A spraying drone's body has an upper and a lower plastic shell that meet at a level seam. At nose and tail we need a piece that ties the two together across that seam and comes off with one hand key.

Each shell has a near-upright flat pad there, 18 mm wide, reaching 14 mm from the seam. In each pad sits an M3 insert, 4 mm long, 7.5 mm from the seam, so the two are 15 mm apart. The screws are M3 × 6 button heads, 5.7 mm across. Stay within 16 mm of the seam.

Worst case: someone lifts the empty 16.5 kg machine by its upper shell, which puts 81 N on each tie. It lives in rain, sun and pesticide mist. We need 2,000 a year.

Two screws 15 mm apart and 81 N of pull need no more than a flat plate. I cut it by laser from 1.52 mm aluminium 5052-H32, tumble off the burrs and anodise it black against the chemicals. A flat outline needs no tool of its own.

Round eyes of 14 mm surround the screws and are narrower than the 18 mm pads. Between them the strap narrows to 7.5 mm, with 1 mm radii in the corners. That waist is the weakest section: 81 N / (7.5 × 1.52 mm) = 7 MPa, so thickness is set by handling, not strength.

The holes are 3.6 mm. Their 0.6 mm of play lets the strap go on although two moulded shells never line up exactly. An M3 × 6 screw still reaches through the whole 4 mm insert.

The model, in build123d:

```python
"""Shell strap."""

from build123d import *

CLEAR = {3: 3.4, 4: 4.5}
SHEET_THIN = 1.52
STRAP_PITCH = 15
STRAP_EYE = 15

with BuildPart() as strap:
    with BuildSketch() as flat:
        with GridLocations(STRAP_PITCH, 0, 2, 1):
            Circle(STRAP_EYE / 2 - 0.5)
        Rectangle(STRAP_PITCH, STRAP_EYE / 2)
        fillet(flat.vertices().filter_by_position(Axis.X, -4, 4), 1)
        with GridLocations(STRAP_PITCH, 0, 2, 1):
            Circle(CLEAR[3] / 2 + 0.1, mode=Mode.SUBTRACT)
    extrude(amount=SHEET_THIN)

result = strap.part
```
